Two places in a pneumatic drain tool need the same plain bearing: a sliding piston rod and a hand-turned spindle.

- Shaft: 11.97 mm, ground or finely turned, greased.
- Housing: aluminium, 16 mm bore. The bearing may fill the first 5 mm from the mouth. An O-ring lies directly behind it and needs a closed wall there.
- At the spindle, 10 bar air presses that O-ring outward against the bearing over the ring between 12 and 16 mm: 88 N.
- Side load: 165 N, when someone leans on the knob.
- At the spindle, a 22 mm knob hub turns 1.1 mm above the housing's face and needs something to rest on when pushed with 100 N.
- At the piston rod, a soft washer of 19.7 mm bore must be held central on the face.
- Slow, occasional motion; damp.
- 400 a year.

Slow motion, grease and damp suit phosphor bronze, turned complete from bar. The side load is light: 165 N over 12 × 5.2 mm is 2.6 MPa.

The body is 16.04 mm across, a 0.04 mm press in the 16 mm housing, which holds it against the O-ring's 88 N. Pressing closes the bore, so I turn it to 12.03 mm to finish near 12.00 mm on the 11.97 mm shaft. It is 5 mm long below the flange, and its flat end forms the wall of the seal's groove.

The flange is 20 mm across and 1 mm thick. It sets the pressing depth. It also gives the knob's hub a bronze face to rest on after 0.1 mm of play, and it holds the soft washer by its 19.7 mm bore. A 0.5 mm chamfer at the flange end and 0.3 mm at the other lead the shaft in.

CAD program (CadQuery, mm):

```python
"""Bush."""

import cadquery as cq

ROD_D = 12
BUSH_D, BUSH_L, BUSH_FLANGE_D, BUSH_FLANGE_T, BUSH_GRIP = 16, 5, 20, 1, 0.04
BUSH_BORE = ROD_D + 0.03  # pressing it in closes it to 12 H7

INNER, OUTER = cq.selectors.RadiusNthSelector(0), cq.selectors.RadiusNthSelector(-1)

result = (
    cq.Workplane("XY")
    .circle(BUSH_FLANGE_D / 2)
    .extrude(BUSH_FLANGE_T)
    .faces("<Z")
    .workplane()
    .circle((BUSH_D + BUSH_GRIP) / 2)
    .extrude(BUSH_L)
    .faces(">Z")
    .workplane()
    .hole(BUSH_BORE)
    .faces(">Z")
    .edges(INNER)
    .chamfer(0.5)
    .faces("<Z")
    .edges(OUTER)
    .chamfer(0.4)
    .faces("<Z")
    .edges(INNER)
    .chamfer(0.3)
)
```
